Job: the fixed half of an end stop on a robot's shoulder, and again on its elbow. Lugs on the swinging arm hit it from either side.

It stands on a gearbox flange 420 mm across, round a 340 mm body. From the joint's axis, with the block's middle at 0°:
- screw holes through the flange, with M12 threads behind, at radius 195 and at ±9° and ±27°;
- a 20 mm hardened pin at radius 192 and 0°, standing 20 mm out of the flange.

Each end carries a bought buffer, 32 mm across and 16 mm high on an M8 stud 12 mm long. The buffers' faces must lie on the radial lines at ±43°, centred at radius 192, so that the lugs meet them squarely.

The worst blow is the drive's peak torque, 14,700 N m. The arm sweeps past 40 mm above the flange. Make 800 a year.

The peak torque comes to 14,700 / 0.192 = 77 kN along the flange. Screws in clearance holes shouldn't take that, so pins do.

One pin at 0° doesn't keep a block from turning, though. The blow's line passes 192 × (1 − cos 43°) = 52 mm from such a pin, which leaves 77 kN × 52 mm = 4.0 kN m to the screws' grip. They lie 31 and 90 mm from it, two at each distance. At 72 kN each (M12, class 12.9) and a friction of 0.15 they hold 2.6 kN m. So a block on one pin slips round it until its screws are loaded sideways.

The block therefore sits on two pins of the same size, at radius 192 and ±18°, midway between the screws. One of its two holes is 0.5 mm longer along the line through both pins, so that both go in. The harder-pressed pin takes 64 kN across that line and 56 kN along it, 85 kN together. In the block it bears on 20 × 20 mm, which is 212 MPa. S355 stands it without hardening.

The flange's designer is asked for these two pins, each standing 20 mm out, in place of the one at 0°. The block has no hole for that one and can't be fitted over it.

The block is milled from flat bar in two set-ups. In plan it is a piece of ring, from 346 mm inside, 3 mm clear of the gearbox body, to the flange's own 420 mm.

It is 36 mm thick, so a 32 mm buffer sits fully on its end, and the arm still passes 4 mm above it. Each end face is parallel to its ±43° line and set back 16 mm, the buffer's height. That puts the rubber's face exactly on the radial line. The M8 holes are 14 mm deep for the 12 mm studs.

The four screw holes are counterbored 13 mm deep, so the heads stay below the face. One pin's hole is reamed to 20.03 mm, and the other is milled as a slot of 20.03 × 20.53 mm.

CAD program (build123d, mm):

```python
"""Stop block."""

import math
from collections import namedtuple
from build123d import *

Holes = namedtuple("Holes", "way level spots d depth kind sink", defaults=("plain", None))  # kind: plain, blind (tapped), tapped (through), reamed, reamed through
Reducer = namedtuple("Reducer", "nose_d nose body_d flange_d front back spigot_d length bore gear_d planet_d")
PITCH = {3: 0.5, 4: 0.7, 5: 0.8, 6: 1, 8: 1.25, 10: 1.5, 12: 1.75, 16: 2, 20: 2.5}
CLEAR = {3: 3.4, 4: 4.5, 5: 5.5, 6: 6.6, 8: 9, 10: 11, 12: 13.5, 16: 17.5, 20: 22}


def polar(r, angle, centre=(0, 0)):
    return centre[0] + r * math.cos(math.radians(angle)), centre[1] + r * math.sin(math.radians(angle))


PILOT_PLAY = 0.06
MAIN_REDUCER = Reducer(290, 42, 340, 420, 82, 107, 340, 132, 66, 60, 96)
MAIN_CASE_R = 195
BUFFER_H = 16
BUFFER_STUD = 12
STOP_BORE, STOP_R, STOP_T, STOP_HALF = 346, 192, 36, 43  # a steel block on the reducer's flange, with a buffer at each end; lugs on the lower arm meet them squarely
STOP_SPOTS, STOP_DOWEL_SPOTS = [polar(MAIN_CASE_R, a) for a in (-27, -9, 9, 27)], [polar(STOP_R, a) for a in (-18, 18)]  # two dowels, as the blow would turn the block about one
STOP_DOWEL = (20, 40)
STOP_SLOT = (STOP_DOWEL[0] + 0.53, STOP_DOWEL[0] + 0.03)  # the second dowel's hole, longer along the line through both, so that both go in
AXES = {"X": Vector(1, 0, 0), "Y": Vector(0, 1, 0), "Z": Vector(0, 0, 1)}
CUT = Mode.SUBTRACT


def sense(way):
    return -1 if way[0] == "-" else 1


def plane(axis, level):
    """The sketch plane square to an axis: (y, z) across X, (x, z) across Y, (x, y) across Z."""
    return {"X": Plane.YZ.offset(level), "Y": Plane.XZ.offset(-level), "Z": Plane.XY.offset(level)}[axis[-1]]


def point(axis, level, spot):
    return plane(axis, level).from_local_coords(spot)


def outline(points):
    """A face through (u, v) or (u, v, corner radius)."""
    ends, edges = [], []
    if sum(a[0] * b[1] - a[1] * b[0] for a, b in zip(points, points[1:] + points[:1])) < 0:
        points = points[::-1]
    for before, here, after in zip(points[-1:] + points[:-1], points, points[1:] + points[:1]):
        at, r = Vector(*here[:2]), here[2] if len(here) > 2 else 0
        a, b = (Vector(*before[:2]) - at).normalized(), (Vector(*after[:2]) - at).normalized()
        half = math.radians(a.get_angle(b)) / 2
        ends.append((at + a * (r / math.tan(half)), at + (a + b).normalized() * (r / math.sin(half) - r), at + b * (r / math.tan(half))) if r else (at,))
    for here, after in zip(ends, ends[1:] + ends[:1]):
        edges += [Edge.make_three_point_arc(*here)] if len(here) > 1 else []
        edges.append(Edge.make_line(here[-1], after[0]))
    face = Face(Wire(edges))
    return face if face.normal_at().Z > 0 else -face


def prism(sketch, axis, start, end, mode=Mode.ADD, draft=0):
    """Extrudes a sketch from one level to another; with draft it narrows on the way."""
    way = AXES[axis[-1]] * math.copysign(1, end - start)
    faces = [plane(axis, start) * face for face in sketch.faces()]
    return extrude([f if f.normal_at().dot(way) > 0 else -f for f in faces], amount=abs(end - start), taper=draft, mode=mode)


def revolved(profile, axis="Z", spot=(0, 0), mode=Mode.ADD, arc=(0, 360)):
    """Revolves (diameter, level, corner radius) about an axis through spot."""
    origin, along, across = point(axis, 0, spot), AXES[axis], plane(axis, 0).x_dir
    section = Plane(origin, x_dir=across, z_dir=across.cross(along)) * outline([(p[0] / 2, *p[1:]) for p in profile])
    return revolve(section.rotate(Axis(origin, along), arc[0]), Axis(origin, along), arc[1] - arc[0], mode=mode)


def drill(*patterns, spin=0):
    holes = []
    for h in patterns:
        mouth = [(h.sink[0], 0), h.sink, (h.d, h.sink[1])] if h.sink else [(h.d, 0)]
        runout = [(h.d - PITCH[h.d], h.depth + extra) for extra in (0, 2 * PITCH[h.d])] if h.kind == "blind" else [(h.d - PILOT_PLAY, h.depth + extra) for extra in (0, 1)] if h.kind == "reamed" else []
        wall = [*mouth, (h.d, h.depth), *runout]
        hole = revolved([(d, h.level - sense(h.way) * depth) for d, depth in [(0, 0), *wall, (0, wall[-1][1])]], h.way[-1], mode=Mode.PRIVATE)
        holes += [Rot(0, 0, spin) * Pos(point(h.way, 0, spot)) * hole for spot in h.spots]
    if holes:
        add(holes, mode=CUT, clean=False)


STOP_HOLES = [Holes("+Z", STOP_T, STOP_SPOTS, CLEAR[12], STOP_T, sink=(20, 13)), Holes("+Z", STOP_T, STOP_DOWEL_SPOTS[:1], STOP_DOWEL[0] + 0.03, STOP_T, "reamed through")]
STOP_ENDS = {side * STOP_HALF: Holes(way, -side * BUFFER_H, [(STOP_R, STOP_T / 2)], 8, BUFFER_STUD + 2, "blind") for side, way in ((1, "+Y"), (-1, "-Y"))}  # turned by the angle


def stop_slot():
    with BuildSketch() as sketch:
        with Locations(STOP_DOWEL_SPOTS[1]):
            SlotOverall(*STOP_SLOT, rotation=90)
    return sketch.sketch


def stop_outline():
    apex = (BUFFER_H / math.sin(math.radians(STOP_HALF)), 0)
    with BuildSketch() as sketch:
        Circle(MAIN_REDUCER.flange_d / 2)
        Circle(STOP_BORE / 2, mode=CUT)
        add(outline([apex, *[polar(300, side * STOP_HALF, apex) for side in (-1, 1)]]), mode=Mode.INTERSECT)
    return sketch.sketch


with BuildPart() as part:
    prism(stop_outline(), "Z", 0, STOP_T)
    drill(*STOP_HOLES)
    prism(stop_slot(), "Z", 0, STOP_T, CUT)
    for angle, holes in STOP_ENDS.items():
        drill(holes, spin=angle)

result = part.part
```
